This part closes the rod end of an oil cylinder that balances a robot's arm, at 178 bar with the arm held stretched out and 300 bar when its burst disc opens, and links the oil to two accumulators; 300 are needed a year. Measured from the rod's axis and the part's rear face, a 76 mm barrel with an O-ring round it enters 15 mm, four M12 tie rods enter 20 mm at 28 mm up or down and 42 mm sideways, and the accumulators, 108 mm across with M22×1.5 studs, lie beside the barrel 95 mm up and down. The 40 mm rod passes through a 44 × 20 mm bush and a one-piece 50 × 7 mm lip seal, a gauge, a filling valve and the burst disc have M12×1.5 studs, all fittings sit on bonded seals, and a plastic cover stands on two M6 studs at the front, 80 mm up and down.

At 300 bar the oil pushes the head off with 30 MPa × π/4 × (76² − 40²) = 98 kN, or 25 kN on each tie rod. The 20 mm of thread that each rod enters takes that in steel. All ports sit on flat faces, so a piece of 120 × 60 mm C45 flat bar, sawn to 230 mm, needs only holes, spot faces and the seal's groove.

An 8 mm gallery is drilled from both ends, 24 mm in front of the rear face. It crosses the accumulator ports and opens into the oil chamber round the rod. Gauge and valve close its ends, and a 6 mm branch leads to the burst disc, so no blind plugs are needed.

The seal lies in a closed groove, 50 mm across and 8 mm wide. The wall on the oil side is opened to 44 mm so that the seal can be folded in. On the far side it leans on a wall bored to 40.4 mm. Each port has a spot face 1 mm deep for its bonded seal.

CAD program (OpenSCAD, mm):

```openscad
// Cylinder head; z runs forward along the rod's axis, with the rear face at z = 300, and x points up.

$fn = 96;
eps = 0.5;

LEAD_IN = 1;
RUN = 0.06;  // play of a running fit
PITCH = [[3, 0.5], [4, 0.7], [5, 0.8], [6, 1], [8, 1.25], [10, 1.5], [12, 1.75], [16, 2]];
DRILL_POINT = 140;
JIG_DRILL_POINT = 118;

NOSE_SCREWS = [[-80, 0], [80, 0]];
ROD_D = 40;
GALLERY_Z = 324;
BLOCK = [120, 60];  // the flat bar's width and thickness
BARREL_D = 76;
BARREL_ENDS = [20, 315];
GLAND_REAR = 300;
GLAND_FRONT = 360;
GLAND_HALF = 115;
ROD_SEAL = [ROD_D - RUN, 50, 7];
ROD_BUSH = [ROD_D, 44, 20];
SEAL_GROOVE = [ROD_SEAL[1], 330, 338];  // ISO 5597: diameter, from, to
SEAL_WAY = 44;  // bore of the groove's wall on the oil side
SEAL_WALL = 1.5;  // thickness of that wall
PORT_FACE = [[12, 25], [22, 34]];  // DIN 3852 form X, wide: the spot face round each port
PORT_SUNK = 1;
TIE_RODS = [[28, 42], [-28, 42], [-28, -42], [28, -42]];
TIE_ROD_SEAT = 20;
ACCUMULATORS = [[95, 0], [-95, 0]];

// Looks along z from that height.
module top(height, at = [[0, 0]]) {
    for (p = at) translate([p[0], p[1], height]) children();
}

// Looks against z from that height.
module under(height, at = [[0, 0]]) {
    for (p = at) translate([p[0], p[1], height]) rotate([180, 0, 0]) children();
}

module gland_ends() {
    for (a = [0, 180])
        rotate([0, 0, a]) translate([GLAND_HALF, 0, GALLERY_Z]) rotate([0, 90, 0]) children();
}

module gland_side() {
    translate([66, BLOCK[0] / 2, GALLERY_Z]) rotate([-90, 0, 0]) children();
}

// The cutters below go down from z = 0.
module seat(d, depth) {
    translate([0, 0, -depth]) cylinder(d = d, h = depth + eps);
}

module fitted_seat(d, depth) {
    r = d / 2;
    rotate_extrude()
        polygon([[0, -depth], [r, -depth], [r, -LEAD_IN], [r + LEAD_IN, 0], [r + LEAD_IN, eps], [0, eps]]);
}

module drill(d, depth, point = JIG_DRILL_POINT) {
    rotate_extrude()
        polygon([[0, -depth - d / 2 / tan(point / 2)], [d / 2, -depth], [d / 2, 1], [0, 1]]);
}

module tap(d, depth, pitch) {
    core = round((d - pitch + 0.01) * 10) / 10;
    full = depth + 3 * pitch;
    rotate_extrude()
        polygon([[0, -full - core / 2 / tan(DRILL_POINT / 2)], [core / 2, -full], [core / 2, -depth],
                 [d / 2, -depth], [d / 2, 1], [0, 1]]);
}

module gland_back() {
    // rod way
    under(GLAND_REAR) seat(ROD_D + 0.4, GLAND_FRONT - GLAND_REAR - ROD_BUSH[2] + 1);
    // barrel seat
    under(GLAND_REAR) fitted_seat(BARREL_D, BARREL_ENDS[1] - GLAND_REAR);
    // oil chamber
    under(BARREL_ENDS[1]) seat(ROD_SEAL[1], SEAL_GROOVE[1] - SEAL_WALL - BARREL_ENDS[1]);
    // seal way
    under(SEAL_GROOVE[1] - SEAL_WALL) seat(SEAL_WAY, SEAL_WALL + ROD_SEAL[2]);
    // tie rods
    under(GLAND_REAR, TIE_RODS) tap(12, TIE_ROD_SEAT + 3, lookup(12, PITCH));
}

module port_faces() {
    under(GLAND_REAR, ACCUMULATORS) seat(lookup(22, PORT_FACE), PORT_SUNK);
    gland_ends() seat(lookup(12, PORT_FACE), PORT_SUNK);
    gland_side() seat(lookup(12, PORT_FACE), PORT_SUNK);
}

module seal_groove() {
    translate([0, 0, SEAL_GROOVE[1]])
        cylinder(d = SEAL_GROOVE[0], h = SEAL_GROOVE[2] - SEAL_GROOVE[1]);
}

module gland_jig() {
    // gallery
    gland_ends() translate([0, 0, -(GLAND_HALF - 24) - 1]) cylinder(d = 8, h = GLAND_HALF - 24 + 2);
    // way to the burst disc
    gland_side() drill(6, BLOCK[0] / 2);
    // gauge, valve and burst disc
    gland_ends() tap(12, 11.5, 1.5);
    gland_side() tap(12, 11.5, 1.5);
    // accumulators
    under(GLAND_REAR, ACCUMULATORS) tap(22, GALLERY_Z - GLAND_REAR + 4, 1.5);
    // nose standoffs
    top(GLAND_FRONT, NOSE_SCREWS) tap(6, 12, lookup(6, PITCH));
}

module head() {
    difference() {
        translate([-GLAND_HALF, -BLOCK[0] / 2, GLAND_REAR])
            cube([2 * GLAND_HALF, BLOCK[0], GLAND_FRONT - GLAND_REAR]);
        gland_back();
        // bush
        top(GLAND_FRONT) fitted_seat(ROD_BUSH[1], ROD_BUSH[2]);
        port_faces();
        seal_groove();
        gland_jig();
    }
}

head();
```
